Two gearmotors in a warehouse robot drive large gears, and one kind of plate is to hold either of them on four pillars. Datum: the motor's axis, with y toward the large gear; mm.
- Gearbox: pilot 60 × 3.5, four M8 threads 16 deep on a 68 square.
- Pillars: at (±98, 52) and (±58, -52), 22 across, each with an 11.98 spigot 5 long and an M8 thread. They meet the gearbox's side of the plate at one motor and the far side at the other. From the opposite side, an M8 cap screw with a hardened washer, 18 across and 3 thick, clamps the plate to each.
- Pinion: up to 135 across, starting 14 from the gearbox's face.
- A turning nut of 136 radius is centred at (0, 180), level with the plate.
- Load: up to 160 N·m, which gives 2.5 kN at the larger pinion's teeth.
- The gears' centre distance must need no setting. 2,000 plates a year.

In this plate, the centre distance depends only on where pilot and pillar seats lie and how closely they fit, so all of them are milled in one set-up, to H7. The outline needs no such accuracy and is laser-cut from 10 mm aluminium 6061-T6.

The 12 mm pillar seats go right through. A spigot can then enter from either face, and one plate serves both motors. A screw's 13 mm head would find only a 0.5 mm rim round such a hole, so the thick washer spans it. The pilot hole is 60 mm.

Ten millimetres leaves 4 mm to the pinion, which sweeps over the gearbox's screws. Their holes are therefore countersunk, so that no head stands in its way.

Toward the large gear, the plate is hollowed to a radius of 139 mm about the nut's axis, which leaves 3 mm of running clearance. Two horns reach round the nut to the wide pair of pillars. The other end narrows to the close pair. Corners are rounded by 6 mm.

CAD program (OpenSCAD, mm):

```openscad
// Motor plate.

$fn = 96;

CLEAR_M8 = 9;  // clearance hole, ISO 273

function corners(across, along, x = 0, y = 0) =
    [for (s = [[1, 1], [-1, 1], [-1, -1], [1, -1]]) [x + s[0] * across / 2, y + s[1] * along / 2]];

function both_sides(points) =
    concat(points, [for (i = [len(points) - 1 : -1 : 0]) [-points[i][0], points[i][1]]]);

PILOT = 60;
GEARBOX_SCREWS = corners(68, 68);
MODULE = 3;
GEAR_TEETH = 96;
LIFT_TEETH = 24;
LIFT_Y = -MODULE * (GEAR_TEETH + LIFT_TEETH) / 2;
NUT_BOSS = 272;
MOTOR_PLATE = 10;
MOTOR_POSTS = [[98, 52], [-98, 52], [-58, -52], [58, -52]];
PILLAR_SEAT = 12;
CORNER_R = 6;
eps = 0.01;

// Cylinders along Z, to be subtracted.
module holes(points, d, low, high) {
    for (p = points)
        translate([p[0], p[1], low - eps])
            cylinder(d = d, h = high - low + 2 * eps);
}

// Seats for ISO 10642 heads in the face at z, which looks up.
module countersinks(points, d, z) {
    for (p = points)
        translate([p[0], p[1], z - d])
            cylinder(r1 = 0.12 * d, r2 = 1.12 * d + eps, h = d + eps);
}

module shape() {
    difference() {
        offset(r = CORNER_R)
            offset(delta = -CORNER_R)
                difference() {
                    polygon(both_sides([[70, -66], [113, 40], [113, 66]]));
                    translate([0, -LIFT_Y])
                        circle(r = NUT_BOSS / 2 + 3, $fn = 360);
                }
        circle(d = PILOT);
    }
}

module plate() {
    difference() {
        linear_extrude(height = MOTOR_PLATE)
            shape();
        holes(MOTOR_POSTS, PILLAR_SEAT, 0, MOTOR_PLATE);
        holes(GEARBOX_SCREWS, CLEAR_M8, 0, MOTOR_PLATE);
        countersinks(GEARBOX_SCREWS, 8, MOTOR_PLATE);
    }
}

plate();
```
